This panel closes a cleaning robot's left side and is the handle of the water tank behind it. Datum: the drum's axis and the floor; mm.
- Drum: 200 radius at 28 up, leaning in 0.5°.
- Opening: 100.8 wide, centred 10 ahead of the axis, up to 253.4, top corners about 25 radius. The panel starts at 28.
- A rear skirt fills the opening's lower corner, from 15 behind the axis and up to 85.
- Tank: end wall 177 out at 233 up, leaning in 0.6° downward. Two bosses for 2.9 mm tapping screws stand 183.5 out, 206 up, 28 apart.
- A glued window, 20 x 60, centred 80 up and 13 ahead of the axis, shows the level.
- One hand pulls and carries the full tank: 4 kg, centre of mass 50 from the axis.
- 2,000 a year.

The panel continues the drum's skin, so it is a 3 mm shell of PC-ABS, injection moulded, with 0.8 mm of gap to the opening. Its lower rear corner is cut away for the skirt.

For the hand there is a scoop, 77 x 52 mm at its mouth, with its floor 186 mm from the axis. The scoop's roof is open, to let fingers hook behind the skin instead of pinching a shallow edge. From the floor to the skin's inner side it is only 195 - 186 = 9 mm, and 6 mm at the front end, where an adult's finger needs about 14 mm: with the mouth's upper edge level with the floor's, only the fingertips would catch. So the mouth reaches 13 mm higher, to 227 up, while the floor ends at 213 across the open roof: the way in is √(9² + 13.4²) = 16.1 mm, and 14.5 mm at the front end. Above the mouth, 25 mm of skin is left to pull on. The two screws sit in the scoop's floor, where the pull arrives, with their heads sunk 0.6 mm.

Carried by the scoop alone, the tank droops with 40 N x 136 mm = 5.4 N m. The screws sit side by side at one height and have hardly any lever against that, so two ribs reach back to the tank's wall below them. The wall leans away from them downward, so they bear at their top edge, 86 mm below the screws: 5.4 / 0.086 = 63 N, shared by two.

Four tapered fins, 120 and 215 mm up, steer the panel into its opening. A 20 x 60 mm slot takes the level window.

CAD program (FreeCAD, mm):

```python
"""Left face."""

import math
import FreeCAD as App
import Part
from FreeCAD import Vector

RADIUS = 200
WALL = 3
GAP = 0.4
DRAFT = 0.5
SKIRT_Z = 28
RING_Z = 322
DOOR_Y, DOOR_W, DOOR_Z, DOOR_R = -10, 100, 253, 25
GRIP_W, GRIP_H, GRIP_Z, GRIP_FLOOR, GRIP_SCREWS, GRIP_SCREW_DROP, GRIP_SINK = 76, 37, 214, 186, (-14, 14), 8, 0.6
GRIP_RISE = 13  # the mouth reaches so far above GRIP_Z, to let a finger in over the floor's edge
SLOT_W, SLOT_H, SLOT_Z, SLOT_ANGLE = 20, 60, 80, 86.3
TAIL_Y = 15
TAIL_Z = 85
TANK_DRAFT = 0.6
TUB_Z1 = 233
TUB_END = 177
BEARER_X, BEARER_Z, BEARER_H, FIN_Z = 30, 110, 20, (120, 215)
SIDES = (1, -1)
O = Vector(0, 0, 0)
Z = Vector(0, 0, 1)


def sin(angle): return math.sin(math.radians(angle))


def cos(angle): return math.cos(math.radians(angle))


def tan(angle): return math.tan(math.radians(angle))


def at_x(x): return facing(90, x)


def polar(r, angle): return (r * sin(angle), -r * cos(angle))


def skin_r(z): return RADIUS - (z - SKIRT_Z) * tan(DRAFT)


def facing(angle, r):
    """Upright sketch plane that looks outward at this angle and radius."""
    return App.Placement(Vector(*polar(r, angle), 0), App.Rotation(Z, angle) * App.Rotation(Vector(1, 0, 0), 90))


def outline(corners, grow=0):
    """Wire through corners (x, y) or (x, y, radius), counterclockwise and convex, grown all round."""
    points, bends = [Vector(c[0], c[1], 0) for c in corners], []
    for k, p in enumerate(points):
        u, v = (p - points[k - 1]).normalize(), (points[(k + 1) % len(points)] - p).normalize()
        p = p + (u + v).cross(Z) * (grow / (1 + u.dot(v)))
        if len(corners[k]) > 2 and corners[k][2]:
            r, half = corners[k][2] + grow, math.acos(u.dot(v)) / 2
            reach = r * math.tan(half)
            bends.append([p - u * reach, p + (v - u).normalize() * (r * (1 / math.cos(half) - 1)), p + v * reach])
        else:
            bends.append([p])
    edges = []
    for here, ahead in zip(bends, bends[1:] + bends[:1]):
        if len(here) == 3:
            edges.append(Part.Arc(*here).toShape())
        if (ahead[0] - here[-1]).Length > 1e-6:
            edges.append(Part.LineSegment(here[-1], ahead[0]).toShape())
    return Part.Wire(edges)


def box(x0, x1, y0, y1, r=0): return [(x0, y0, r), (x1, y0, r), (x1, y1, r), (x0, y1, r)]


def centred(w, h, r=0, x=0, y=0): return box(x - w / 2, x + w / 2, y - h / 2, y + h / 2, r)


def pad(plane, wire, depth):
    """Extrudes an outline off its sketch plane."""
    section = Part.Face(wire)
    section.Placement = plane
    return section.extrude(plane.Rotation.multVec(Z) * depth)


def blend(plane, first, second, depth):
    """Ruled loft from an outline on the plane to another one at depth."""
    first.Placement = plane
    second.Placement = plane * App.Placement(Vector(0, 0, depth), App.Rotation())
    return Part.makeLoft([first, second], True, True)


def drafted(plane, corners, depth, angle):
    """Extrudes an outline so that it narrows by the draft angle."""
    return blend(plane, outline(corners), outline(corners, -depth * tan(angle)), depth)


def holes(x, spots, d, depth):
    """Round cutters that go inward from x."""
    return [Part.makeCylinder(d / 2, depth, Vector(x, y, z), Vector(-1, 0, 0)) for y, z in spots]


def cone(inset, z0=0, z1=RING_Z):
    """All that lies within the drum's skin, less an inset."""
    body = Part.makeCone(skin_r(z0) - inset, skin_r(z1) - inset, z1 - z0, Vector(0, 0, z0))
    body.rotate(O, Z, 180)  # keeps the seam away from the face
    return body


def skin(outer, inner, z0, z1):
    """Section of a layer of the drum between two insets."""
    points = [(skin_r(z0) - inner, z0), (skin_r(z0) - outer, z0), (skin_r(z1) - outer, z1), (skin_r(z1) - inner, z1)]
    return Part.Face(Part.makePolygon([Vector(r, 0, z) for r, z in points + points[:1]]))


def door_outline(): return [(DOOR_Y - DOOR_W / 2, 10), (DOOR_Y + DOOR_W / 2, 10), (DOOR_Y + DOOR_W / 2, DOOR_Z, DOOR_R), (DOOR_Y - DOOR_W / 2, DOOR_Z, DOOR_R)]


def tail_top(y): return TAIL_Z + (y - TAIL_Y) * tan(0.6)


def tail_outline(): return [(TAIL_Y, 5), (230, 5), (230, tail_top(230)), (TAIL_Y, TAIL_Z, 14)]


def grip(x, top, deep, grow=0):
    """The scooped hand grip of a tank's face, with its floor at the radius deep; grown, it is the cup behind it."""
    mouth = centred(GRIP_W + 1, GRIP_H + 2 + GRIP_RISE, 6, x, top - GRIP_H / 2 - 1 + GRIP_RISE / 2)
    floor = centred(GRIP_W - 10, 18 + GRIP_RISE, 5, x, top - 9.7 + GRIP_RISE / 2)
    return blend(at_x(deep - grow), outline(floor, grow * 0.8), outline(mouth, grow * 1.1), RADIUS - deep + grow)


def add_grip(face, x, top, deep):
    cup = grip(x, top, deep, 2.5).common(cone(1))
    low, high = [outline(box(x - half, x + half, top - 2, top + GRIP_RISE + 5)) for half in (27, 26.5)]
    hook = blend(at_x(deep - 3), low, high, 30).common(cone(WALL))
    hook = hook.cut(Part.makeBox(4, 56, 2.3, Vector(deep - 4, x - 28, top - 3)))
    cup = cup.cut(hook)  # the roof is open, so that the fingers hook behind the face
    return face.fuse(cup).removeSplitter().cut(grip(x, top, deep))


def grip_screws(x): return [(x + u, GRIP_Z - GRIP_SCREW_DROP) for u in GRIP_SCREWS]


def slot_outline(): return centred(SLOT_W, SLOT_H, 5, 0, SLOT_Z)


def make_left_face():
    bearing = at_x(TUB_END - (TUB_Z1 - BEARER_Z - BEARER_H / 2) * tan(TANK_DRAFT))
    section = skin(0, WALL, SKIRT_Z, DOOR_Z)
    section.rotate(O, Z, -30)
    face = section.revolve(O, Z, 60)
    face = face.common(pad(at_x(150), outline(door_outline(), -GAP), 60))
    face = face.cut(pad(at_x(150), outline(tail_outline(), GAP), 60))
    face = add_grip(face, DOOR_Y, GRIP_Z, GRIP_FLOOR)
    for hole in holes(GRIP_FLOOR, grip_screws(DOOR_Y), 6.2, GRIP_SINK) + holes(GRIP_FLOOR, grip_screws(DOOR_Y), 3.2, 3):
        face = face.cut(hole)
    for s in SIDES:
        # bears on the tub when that is carried by the grip
        bearer = drafted(bearing, centred(1.4, BEARER_H, 0, DOOR_Y + s * BEARER_X, BEARER_Z), 25, -DRAFT)
        fins = []
        edge = DOOR_Y + s * (DOOR_W / 2 - GAP - 0.1)
        for z in FIN_Z:  # fins lead the face into its opening
            root = math.sqrt((skin_r(z) - WALL + 0.2) ** 2 - edge ** 2)
            tip, foot = centred(2, 1.2, 0, edge - s * 4.5, z), centred(9, 1.6, 0, edge - s * 4.5, z)
            fins.append(blend(at_x(root - 10), outline(tip), outline(foot), 10))
            fins.append(drafted(at_x(root), foot, 4, -DRAFT))
        ribs = bearer.multiFuse(fins).removeSplitter()
        face = face.fuse(ribs.common(cone(1))).removeSplitter()
    return face.cut(pad(facing(SLOT_ANGLE, 190), outline(slot_outline()), 15))


result = make_left_face()
Part.show(result)
```
